A valve's central stem is pulled upward with 3.4 kN at 250 bar, and this part must anchor it while 40 l/min of oil passes by. It lies in a 21 mm bore, between a guide above, which bears on it outside a 17.2 mm opening, and a shoulder 6.5 mm lower with the same opening. The stem ends in an M6 x 0.75 thread below an 8 mm foot that seats on the part's upper face. It is always surrounded by hydraulic oil at up to 100 C, and two go into each of 5,000 couplers a year.

Oil has to pass where the stem is held, which makes this a perforated disc: 20.9 mm across, 6.5 mm thick, tapped M6 x 0.75 right through.

Six 4 mm holes on a 13 mm circle give 75 mm2, so 40 l/min runs at under 9 m/s. Their outer edges lie on 17 mm, just inside the 17.2 mm openings, and their inner edges on 9 mm, clear of the stem's foot. The thinnest web, between hole and thread, is 1.5 mm.

The stem pulls at the middle and the guide holds the rim. Across a diameter through two holes the moment is roughly 1.7 kN x 4 mm = 6.8 N m on 6.9 x 6.5 mm of steel, or 140 MPa. C45 carries that.

The disc is turned and tapped, and the holes are drilled in a jig. Chamfers of 0.4 mm help it into the bore. Lying in oil, it needs only blackening.

The part in OpenSCAD (millimetres):

```openscad
/* Stem support. */

$fn = 96;

STEM_THREAD = 6;
JOINT_D = 21;

SUPPORT_D = JOINT_D - 0.1;
SUPPORT_TOP = -52;
SUPPORT_END = -58.5;
SUPPORT_EDGE = 0.4;

FLOW_HOLES = 6;
FLOW_D = 4;
FLOW_PCD = 13;

eps = 0.01;

module disc() {
    r = SUPPORT_D / 2;
    rotate_extrude()
        polygon([
            [0, SUPPORT_END],
            [r - SUPPORT_EDGE, SUPPORT_END],
            [r, SUPPORT_END + SUPPORT_EDGE],
            [r, SUPPORT_TOP - SUPPORT_EDGE],
            [r - SUPPORT_EDGE, SUPPORT_TOP],
            [0, SUPPORT_TOP]
        ]);
}

module hole(d) {
    translate([0, 0, SUPPORT_END - eps])
        cylinder(d = d, h = SUPPORT_TOP - SUPPORT_END + 2 * eps);
}

module support() {
    difference() {
        disc();
        hole(STEM_THREAD);
        for (i = [0 : FLOW_HOLES - 1])
            rotate([0, 0, i * 360 / FLOW_HOLES])
                translate([FLOW_PCD / 2, 0, 0])
                    hole(FLOW_D);
    }
}

support();
```
